Six of these hold a circuit board behind the control panel of a laboratory furnace. At 200 furnaces a year that makes 1200.

The panel is 0.76 stainless sheet; its inner face is the datum. The board lies parallel to it, 72 x 190 and 1.6 thick, with six 3.2 holes: two columns 62 apart, each with holes at the middle and 90 above and below. The board must come off again for service, from the side away from the panel.

A display 8 thick sits on the board's panel side. It looks out through an acrylic window 1.5 thick, which is glued on the panel's inner face. The two must not touch, but should be close so that the digits are easy to read.

A self-adhesive keypad covers the panel's outside over the two middle holes, so that face has to stay flat. Loads are slight: the board's weight, and a push when plugs are fitted.

The display decides the length. Display and window together take 8 + 1.5 = 9.5, so a post of 10 leaves 0.5 between them and keeps the digits close behind the window.

A screw through the panel would put a head under the keypad. The post is therefore welded to the panel's inner face, and I make it of 304 to match the sheet.

It is turned from 6.35 mm (1/4 inch) bar, which at 1200 a year is quick work: drill, tap, part off. The thread is M3, to suit the board's 3.2 holes, and leaves a wall of (6.35 - 3) / 2 = 1.7 round it. It runs right through, so both ends are alike and the post can't be welded on the wrong way round. An M3 x 6 screw passes the 1.6 board and still has 4.4 of thread in the post.

The model, in FreeCAD:

```python
"""Board post."""

import FreeCAD as App
import Part
from FreeCAD import Vector

M3_D = 3
BOARD_POST_D = 6.35
BOARD_LIFT = 10

d = BOARD_POST_D
bore = M3_D
length = BOARD_LIFT

ring = Part.makeCylinder(d / 2, length).cut(Part.makeCylinder(bore / 2, length))

result = ring
Part.show(result)
```
